- Carries and steers one lower edge of a sliding drawer in a rack unit; each drawer has one at either side.
- Heaviest drawer: 8 kg, pulled out and pushed in by hand, a few times a year.
- Heights are from the underside of the unit's 1.5 mm steel floor. The drawer's underside runs at 14 mm, clear of an 11.5 mm drip lip at the front.
- The drawer's sides are vertical sheet. At the tightest place, near the back of one drawer, the recess of a lifting handle stands 7.5 mm outside the drawer's side; partitions stand at least 8 mm off.
- Free length on the floor: from just behind the lip to a bulkhead about 275 mm further back.
- Coolant may drip on it; greasing is not wanted.
- Six per unit, 6,000 a year.

A drawer edge needs a ledge below it and a fence beside it, the same all along. That is one constant section, so the piece is sawn from an extruded acetal profile. Acetal slides on zinc-coated steel without grease and does not rust.

The ledge is 10 mm wide with its top at 14 mm, which carries the drawer 2.5 mm over the drip lip. The fence is 6 mm thick and rises 10 mm above the ledge. Set 0.4 mm off the drawer's side, it reaches 6.4 mm out, and clears the handle's recess by 1.1 mm.

At 230 mm long it supports nearly the whole drawer when home. Two M3 threads, 170 mm apart, are tapped from below, so that screws come up through the floor and nothing stands in the drawer's way.

The model, in CadQuery:

```python
"""Runner. A tray's right edge slides at x = 0."""

import cadquery as cq

T = 1.5
TRAY_Z = 14
RUNNER_L = 230

RUNNER_HOLES = (-85, 85)


def tapped(d, depth, drill):
    """Blind thread, with the tap drill's hole and point beyond it."""
    end = depth + 0.75 * d
    return (
        cq.Workplane("XZ")
        .polyline([
            (0, 0),
            (d / 2, 0),
            (d / 2, depth),
            (drill / 2, depth),
            (drill / 2, end),
            (0, end + 0.3 * drill),
        ])
        .close()
        .revolve(360, (0, 0, 0), (0, 1, 0))
    )


RUNNER_SECTION = [(-10, T), (6, T), (6, TRAY_Z + 10), (0, TRAY_Z + 10), (0, TRAY_Z), (-10, TRAY_Z)]

runner = cq.Workplane("XZ").polyline(RUNNER_SECTION).close().extrude(RUNNER_L / 2, both=True)

hole = tapped(3, 7.5, 2.5)
for y in RUNNER_HOLES:
    runner = runner.cut(hole.translate((0, y, T)))

result = runner
```
